- A stopper for the filling hole of a small water tank, which rides in a robot vacuum cleaner.
- The hole is 14 mm across, in a flat ABS cover 1.8 mm thick. Datum: the hole's centre on the cover's upper face.
- A lid closes 3.2 mm above that face.
- The tank's outer edge is 15 mm from the centre on one side and 16 mm on the next; the cover is free on the other two.
- A pump draws up to 4 ml a minute from the tank, and air must be able to follow.
- Water must not splash out as the robot brakes, or while the tank is carried.
- Opened by wet fingers before each mopping run, and not to be lost by accident.
- Tap water, 5 to 40 °C; 100,000 a year.

Wet fingers, a plain hole and daily use call for something soft that buttons in. Silicone keeps its spring in water for years. It is pressed in a simple mould, and soft enough for the bead to be stripped out of it.

The stem is 14.4 mm across in the 14 mm hole, so it seals by a squeeze of 0.2 mm all round. Below the cover it swells to a bead of 14.8 mm, which holds it in, then tapers to 13.2 mm to find the hole. It is hollow, with a wall of about 1.8 mm, and folds inward as it passes.

A flange of 18 mm stops it on the cover. At 1.6 mm thick it stays 1.6 mm below the lid. A tab, 7 mm wide, reaches 16 mm from the centre toward a free side. Flat on the cover, it would give wet fingers nothing to get under. So it bends up beyond the flange until its underside is 1.2 mm above the cover; at 1.2 mm thick it stays 0.8 mm below the lid.

The bead keeps the plug only while it is shut. Once pulled it would be loose, and easily lost at the sink. So a strap, 3 mm wide and 1 mm thick, ties it to a stud that buttons into a 4 mm hole in the cover, 14 mm from the centre toward each free side. The cover's designer is asked for that hole. The strap is free over 7.6 mm, which lets the plug turn up clear of the filling hole.

The stud is 4.2 mm across, so it seals its hole by a squeeze of 0.1 mm all round, and a bead of 5 mm holds it in. It is hollow from above: a blunt 1.8 mm pin pushes on its tip, and stretches it thin as it passes.

A 0.4 mm hole through the middle lets air in as the pump draws. A hole of 1.3 mm would hold back most splashes, but the brief allows none. Surface tension holds 4 x 0.072 / 0.0013 = 220 Pa at such a hole, or 23 mm of water, and the tank is 53 mm deep inside. On its side, a full tank can even stand 66 mm above the hole. At 0.4 mm surface tension holds 720 Pa, or 73 mm, and 4 ml of air a minute still passes at only 0.5 m/s. The same 720 Pa stops water thrown at the hole at up to 1.2 m/s, and the robot drives at about 0.3 m/s. A drop caught in the hole gives way to a suction of 720 Pa, which is little for a pump.

The model, in FreeCAD:

```python
"""Fill plug. A bead keeps it in, a strap ties it to the cover, and a pinhole vents the tank."""

import FreeCAD as App
import Part
from FreeCAD import Vector


def polygon(*points):
    return Part.Face(Part.makePolygon([*points, points[0]]))


def turned(*profile):
    """A profile of (r, z) points turned about z."""
    face = polygon(*[Vector(r, 0, z) for r, z in profile])
    return face.revolve(Vector(0, 0, 0), Vector(0, 0, 1), 360)


plug = turned((0.2, 0.3), (5.4, 0.3), (5.5, -4), (6.6, -4), (7.4, -2.5), (7.2, -1.9), (7.2, 0), (9, 0), (9, 1.6), (0.2, 1.6))

# the tab bends up, to let a finger under it
side = [(-6, 0), (-8.5, 0), (-10.5, 1.2), (-16, 1.2), (-16, 2.4), (-10, 2.4), (-8, 1.6), (-6, 1.6)]
tab = polygon(*[Vector(-3.5, y, z) for y, z in side]).extrude(Vector(7, 0, 0))
corners = [
    e for e in tab.Edges
    if abs(e.CenterOfMass.y + 16) < 0.01 and abs(abs(e.CenterOfMass.x) - 3.5) < 0.01
]
tab = tab.makeFillet(2, corners)

# the strap
strap = Part.makeBox(10, 3, 1, Vector(8, -1.5, 0))
strap.rotate(Vector(0, 0, 0), Vector(0, 0, 1), -45)

# its stud, for a 4 mm hole in the cover; a pin in its blind bore pushes it in
stud = turned((0, -5), (1.5, -5), (2.5, -2.2), (2.1, -1.9), (2.1, 0), (3.2, 0), (3.2, 1.6), (1, 1.6), (1, -3.8), (0, -3.8))
stud.translate(Vector(14, -14, 0))

result = plug.multiFuse([tab, strap, stud]).removeSplitter()
Part.show(result)
```
